- A mower's track motor slides fore and aft on the frame to tension its belt. This part clamps it from inside the frame.
- Datum: the motor's axle; u rearward, v up.
- Frame web: 4 mm of cast aluminium between this part and the motor's flange. It has slots 7.2 mm high at v = ±17 and one 16.3 mm high at v = 0.
- Flange: 12 mm thick, with four M6 threads at u = ±14, v = ±17. The M6 x 20 cap screws have 10 mm heads.
- The motor's lead leaves along the axle, in a rubber bush of 16 mm outside diameter and 5 mm grip.
- Travel, together with the motor: 12 mm forward, 8 mm back.
- Room, travel included: u = -106 to +48, v = -33 to +33.
- Belt pull up to 364 N; damp and dirt.
- Two per mower, 20,000 a year.

A 10 mm screw head over a 7.2 mm slot would bear on only 1.4 mm of soft aluminium at each side. The plate bridges the slots and spreads the clamping force over the web.

It is 5 mm S355, blanked and pierced in one stroke, tumbled and zinc plated. The thickness suits the lead's bush, and it leaves the screws right: 20 - 5 - 4 = 11 mm of thread in a 12 mm flange.

The four holes are 6.6 mm and the lead's hole is 16 mm. The plate moves with the motor, so it needs round holes only; the slots stay in the frame.

It is 60 mm high, and reaches 78 mm forward of the axle and 36 mm behind it, with one corner cut off. At the ends of travel it covers u = -90 to +44, inside the room given. Being flat, the same plate serves left and right.

The model, in CadQuery:

```python
"""Tension plate."""

import cadquery as cq

CLAMP_HOLES = [(u, v) for u in (-14, 14) for v in (-17, 17)]
TENSION_PLATE, CABLE_HOLE = 5, 16

result = (
    cq.Workplane("XY")
    .polyline([(-78, -18), (-66, -30), (36, -30), (36, 30), (-78, 30)])
    .close()
    .extrude(TENSION_PLATE)
    .edges("|Z")
    .fillet(5)
    .faces(">Z")
    .workplane(origin=(0, 0, 0))
    .pushPoints(CLAMP_HOLES)
    .hole(6.6)
    .faces(">Z")
    .workplane(origin=(0, 0, 0))
    .hole(CABLE_HOLE)
)
```
